- Function: the short upright side of a rover leg's parallelogram. It ties the knee shaft to the upper link and keeps the wheel column upright.
- Datum: knee axis and the leg's middle plane.
- Knee shaft: 25 mm, right through. The inner rings of two bearings, 28.8 mm outside, are clamped against the part at ±28 mm.
- Leg cheeks: inner faces at ±14 mm, bores 33 mm, edges 28 mm from the axis. The beam between them ends 30 mm away.
- Upper link: rod end with a 14 mm wide ball, 10 mm bore and 26 mm head, 82 mm above the axis.
- Column stay: 24 mm round, end face 19 mm from the middle plane, also 82 mm up, with an M10 thread.
- Motion: the leg swings 45° up and 20° down.
- Load: 2.3 kN along the link at 45°, 1.6 kN when level.
- Sand and dust; 4 a year.

Two widths rule this part. Between the cheeks it may be 28 mm thick, so the lower post is 27 mm, with 0.5 mm free on each side. At the top it needs a fork round the 14 mm ball, 38 mm across, to meet the stay's face.

The fork widens only from 36 mm above the axis. With the leg 20° down, its corner then passes 1.4 mm above the cheeks. The slot starts at 44 mm, which leaves room for the rod end to slope down 45°.

A 28.6 mm hub, 56 mm long, passes through the cheeks' bores and bears on the bearings' inner rings alone.

Sideways the link pulls 1.6 kN. If the stay gave no help, the 26 mm wide post would see 1.6 kN × 63 mm / 3,040 mm³ at its foot, about 33 MPa. One M10 screw clamps fork, ball and stay through a 10.1 mm hole.

I mill it from 7075-T6 from both sides, then cut the slot.

CAD program (build123d, mm):

```python
"""Knee upright."""

import math
from build123d import *

LINK_RISE = 82
EDGE, LEAD_IN = 0.4, 0.5  # chamfers on turned edges and on milled seats
CLEAR = {3: 3.4, 4: 4.5, 5: 5.5, 6: 6.6, 8: 9, 10: 10.1}
LUG_W = 19
EYE_W = 7
KNEE_BEARING_Z = 28
POST_R, POST_W, FORK_FROM, FORK_SLOT = 13, 13.5, 36, 44
UP, DOWN = (Align.CENTER, Align.CENTER, Align.MIN), (Align.CENTER, Align.CENTER, Align.MAX)
CUT = Mode.SUBTRACT
WAYS = {"+X": (1, 0, 0), "-X": (-1, 0, 0), "+Y": (0, 1, 0), "-Y": (0, -1, 0), "+Z": (0, 0, 1), "-Z": (0, 0, -1)}
CENTRE = [(0, 0)]


def spots(way, at, points=CENTRE):
    """Places on the face that looks along way; points are the two other coordinates, in the order x, y, z."""
    k = "XYZ".index(way[1])
    return [Location(Plane((*p[:k], at, *p[k:]), x_dir=(0, 1, 0) if k == 0 else (1, 0, 0), z_dir=WAYS[way])) for p in points]


def broken(section, edge=EDGE):
    """A half section, anticlockwise, with a chamfer on each square outside corner."""
    points = [Vector(p) for p in section]
    if sum(a.cross(b).Z for a, b in zip(points, points[1:] + points[:1])) < 0:
        points.reverse()
    out = []
    for a, b, c in zip(points[-1:] + points[:-1], points, points[1:] + points[:1]):
        u, v = (b - a).normalized(), (c - b).normalized()
        sharp = b.X > 0 and u.cross(v).Z > 0.99 and min((b - a).length, (c - b).length) >= 3 * edge > 0
        out += [b - u * edge, b + v * edge] if sharp else [b]
    return [(p.X, p.Y) for p in out]


def turned(section, edge=EDGE, mode=Mode.ADD):
    with BuildSketch(Plane.XZ) as half:
        Polygon(*broken(section, edge), align=None)
    revolve(half.sketch.faces(), Axis.Z, mode=mode)


def block(x, y, z, mode=Mode.ADD):
    with Locations((min(x), min(y), min(z))):
        Box(abs(x[1] - x[0]), abs(y[1] - y[0]), abs(z[1] - z[0]), align=Align.MIN, mode=mode)


def boss(places, d, height):
    with Locations(*places):
        Cylinder(d / 2, height, align=UP)


def drill(places, d, depth):
    with Locations(*places):
        Cylinder(d / 2, depth, align=DOWN, mode=CUT)


def sink(places, section):
    with BuildPart() as tool:
        turned(section, 0)
    with Locations(*places):
        add(tool.part, mode=CUT)


def lead_in(places, d):
    sink(places, [(0, 0), (d / 2 + LEAD_IN, 0), (d / 2 - LEAD_IN, -2 * LEAD_IN), (0, -2 * LEAD_IN)])


def seat(places, d, depth):
    """A bore that takes a bearing, a shaft or a spigot."""
    drill(places, d, depth)
    lead_in(places, d)


def corners(sketch, near):
    return [min(sketch.vertices(), key=lambda v: math.hypot(v.X - x, v.Y - y)) for x, y in near]


with BuildPart() as upright:
    with BuildSketch() as outline:
        Circle(20)
        Rectangle(2 * POST_R, FORK_FROM, align=(Align.CENTER, Align.MIN))
        fillet(corners(outline, [(-POST_R, 15), (POST_R, 15)]), 8.5)
    extrude(amount=POST_W, both=True)
    block((-POST_R, POST_R), (FORK_FROM, LINK_RISE), (-LUG_W, LUG_W))
    boss(spots("+Z", -LUG_W, [(0, LINK_RISE)]), 2 * POST_R, 2 * LUG_W)
    boss(spots("+Z", -KNEE_BEARING_Z), 28.6, 2 * KNEE_BEARING_Z)
    with BuildSketch(Plane.YZ):
        with Locations((FORK_SLOT + LINK_RISE / 2, 0)):
            SlotOverall(LINK_RISE, 2 * EYE_W)
    extrude(amount=POST_R, both=True, mode=CUT)
    seat(spots("+Z", KNEE_BEARING_Z) + spots("-Z", -KNEE_BEARING_Z), 25, KNEE_BEARING_Z + 1)
    drill(spots("+Z", LUG_W, [(0, LINK_RISE)]), CLEAR[10], 2 * LUG_W)

result = upright.part
```
